A sliding-brush regulator has three upright windings, each a single layer of copper strip on an insulating tube. The tube is longer than the winding. This part fills the difference at each end and keeps the turns from creeping along the tube.

- Datum: the tube's axis and the winding's end face.
- Tube: 96 mm outside, ending 15 mm beyond the winding.
- Winding: 96 mm inside, 120 mm outside, its strip 12 mm wide on edge.
- A rubber pad, 90 to 116 mm in diameter, presses on the far end of tube and part together.
- A copper lug is brazed to the outside of the last turn. It starts 60 mm from the axis and stands 1.5 mm beyond the winding's end.
- Load: each brush holder drags the turns lengthwise with up to 5.4 N (three carbons at 5.5 N, friction 0.33). At the lower end the part also carries the winding: 240 turns, 13 kg of copper, about 130 N.
- The part encircles a core limb that induces 0.92 V in every turn. The winding is at up to 220 V, runs warm and is varnished in place.
- Quantity: 1800 a year.

Anything conducting that closes round the limb would be a shorted turn, so metal is out. Glass-epoxy tube insulates, stands the winding's warmth and bonds to the varnish. A plain ring needs no more than a saw cut from filament-wound stock.

The length is 15 mm, so that ring and tube end flush and the rubber pad bears on both. The bore is 96.2 mm: 0.1 mm of clearance all round lets the ring slide over the tube, and the varnish fills it.

The outside diameter is the real choice. At 116 mm the ring backs almost 10 of the strip's 12 mm, which is ample for the winding's weight and a drag of 5.4 N, together about 135 N: even if only a tenth of the ring's 3300 mm² bears, the pressure is 0.4 N/mm². It also stays 2 mm inside the winding's surface. A ring of the full 120 mm would touch the lug, which projects past the last turn.

The model, in OpenSCAD:

```openscad
// Column ring. The origin is its middle, on the tube's axis and 7.5 mm beyond the winding's end face.

$fn = 192;

REG_WINDOW = 486;
END_PLATE_T = 5;
COLUMN_BORE = 96;
COLUMN_H = 440;
COLUMN_PAD_T = 3;
FORMER_H = REG_WINDOW - 2 * (END_PLATE_T + COLUMN_PAD_T);
RING_BORE = COLUMN_BORE + 0.2;
RING_D = 116;
RING_H = (FORMER_H - COLUMN_H) / 2;
eps = 0.01;

module ring(bore, outside, length) {
    difference() {
        cylinder(d = outside, h = length, center = true);
        cylinder(d = bore, h = length + 2 * eps, center = true);
    }
}

ring(RING_BORE, RING_D, RING_H);
```
